- A spacer and tie between two legs of an outdoor stand, near the ground, so that the legs neither spread nor close when a wheel hits a bump.
- The legs' facing sides are flat and 745 mm apart.
- An M8 bolt comes through each leg on the tie's axis and reaches 16 mm past the leg's face.
- The bolts screw into bought knock-in threaded bushes, one at each end of the tie. Each has a collar 4 mm thick and 25 mm across that bears on the leg, and a knurled shank 20 mm long for a 21 mm round bore.
- Pull or push along the axis: about 300 N.
- It gets wet every day, and 20,000 are needed a year.

A round bore of 21 mm and a 25 mm collar suit a stock tube, 25 mm across with a 2 mm wall, which finishes flush with the collar. I take it galvanised, so the bore is protected too.

Strength doesn't decide anything here: 300 N on 145 mm² is about 2 MPa. The bolts' clamp doesn't load the tube either, because each bolt pulls its bush's collar against the leg.

The length is the 745 mm between the legs less two 4 mm collars, so 737 mm. The ends are sawn square so that the collars seat flat. There are no holes to drill and nothing to weld. The tube is sawn and powder coated, and the bushes go in afterwards.

The part in FreeCAD (millimetres):

```python
"""Tie tube."""

import FreeCAD as App
import Part
from FreeCAD import Vector

FRAME = 830  # square, over the gussets
LEG = 40
GUSSET_T = 2.5
INSIDE = FRAME / 2 - GUSSET_T  # centre of the frame to the gussets' inner faces
WALL = 2
TIE_D = 25
TIE_END = INSIDE - LEG
INSERT_FLANGE = 4

origin = Vector(0, 0, 0)
axis = Vector(1, 0, 0)
length = TIE_END - INSERT_FLANGE

half = Part.makeCylinder(TIE_D / 2, length, origin, axis).cut(
    Part.makeCylinder(TIE_D / 2 - WALL, length, origin, axis)
)
result = half.fuse(half.mirror(origin, axis))
Part.show(result)
```
